A rubber track on a slope mower is driven from inside by one toothed wheel on a gear motor's shaft.

- Track: 60 mm pitch. Ten pitches make one turn. Its cords lie 7.5 mm outside the running face.
- Drive pockets: 18 mm wide across the track and 12.5 deep; 35 long at the running face, 18 at the bottom.
- Guide lugs stand on both sides of the pockets, 34 mm apart at their roots.
- Shaft: 25 mm, with an 8 x 7 x 32 mm key. Shoulder and circlip are 34 mm apart.
- Torque: 64 N m rated, 105 N m peak, both ways.
- Mud, grass and grit get in, and must get out.
- 1,000 a year; a pattern is affordable, a die is not.

Ten 60 mm pitches give a pitch radius of 95.5 mm at the cords. Taking off 7.5 mm puts the wheel's running face at 88 mm. The teeth rise 11.5 mm from there, 1 mm short of the pocket's bottom, and are 14 mm wide in the 18 mm pocket.

Along the track each flank has nearly 4 mm of play. That tolerates grit and teeth left as cast, so sand-cast steel will do, with 2 degrees of draft from the middle plane. Only the hub is faced, bored and broached.

At 105 N m one tooth takes 1,100 N, and bending at its 26 mm root is about 8 MPa. The key is the harder case: 8,400 N on 3 x 24 mm is 117 MPa, which cast steel bears.

Four 18 mm spokes join the rim to a 50 mm hub, 34 mm long to fill the space between shoulder and circlip. The windows between them let mud out.

The part in build123d (millimetres):

```python
"""Sprocket."""

import math
from build123d import *

IDLER_R = 88
SPROCKET_TEETH = 10
SPROCKET_W = 14
TOOTH_H = 11.5
SPROCKET_HUB_D, SPROCKET_HUB_W, SHAFT_D, SHAFT_KEY = 50, 34, 25, (8, 7, 32)  # DIN 6885 key
SHAFT_KEYWAY = SHAFT_D / 2 + 3.3  # DIN 6885
Z = Vector(0, 0, 1)


def outline(*corners):
    """Face with these corners, (x, y) or (x, y, radius)."""
    points, edges, ends = [Vector(*c[:2]) for c in corners], [], []
    for k, corner in enumerate(corners):
        a, b = (points[k] - points[k - 1]).normalized(), (points[(k + 1) % len(points)] - points[k]).normalized()
        back = corner[2] * math.tan(math.acos(a.dot(b)) / 2) if len(corner) > 2 else 0
        ends.append((points[k] - a * back, points[k] + b * back))
        edges += [Edge.make_tangent_arc(ends[-1][0], a, ends[-1][1])] if back else []
    edges += [Edge.make_line(a[1], b[0]) for a, b in zip(ends, ends[1:] + ends[:1]) if (a[1] - b[0]).length > 1e-6]
    face = Face(Wire(edges))
    return face if face.normal_at().Z > 0 else -face


def sprocket_web():
    """Toothed ring on four spokes; a tooth points along x."""
    root = IDLER_R
    with BuildSketch(mode=Mode.PRIVATE) as web:
        Circle(root)
        with PolarLocations(0, SPROCKET_TEETH):
            add(outline((root - 5, -16), (root + TOOTH_H, -6, 4), (root + TOOTH_H, 6, 4), (root - 5, 16)))
        with BuildSketch(mode=Mode.SUBTRACT) as windows:
            Circle(root - 14)
            Circle(SPROCKET_HUB_D / 2 + 6, mode=Mode.SUBTRACT)
            with PolarLocations(0, 2, start_angle=-18, angular_range=180):
                Rectangle(2 * root, 18, mode=Mode.SUBTRACT)
            fillet(windows.vertices(), 7)
    return web.sketch


def sprocket_blank(stock=0):
    """The casting, drafted from its middle plane, with this stock on the hub's faces."""
    hub, top, web = SPROCKET_HUB_D / 2, SPROCKET_HUB_W / 2 + stock, SPROCKET_W / 2
    with BuildPart(mode=Mode.PRIVATE) as blank:
        extrude(sprocket_web(), web, Z, taper=2)
        revolve(Plane.XZ * outline((0, 0), (hub + 5, 0), (hub + 5, web), (hub, web, 4), (hub - 0.04 * (top - web), top), (0, top)), Axis.Z)
        mirror(about=Plane.XY)
    return blank.part


with BuildPart() as sprocket:
    add(sprocket_blank())
    Hole(SHAFT_D / 2)
    chamfer(sprocket.edges().filter_by(GeomType.CIRCLE).filter_by(lambda e: abs(e.radius - SHAFT_D / 2) < 0.01), 0.5)
    Box(SHAFT_KEYWAY, SHAFT_KEY[0], SPROCKET_HUB_W, align=(Align.MIN, Align.CENTER, Align.CENTER), mode=Mode.SUBTRACT)  # DIN 6885 keyway

result = sprocket.part
```
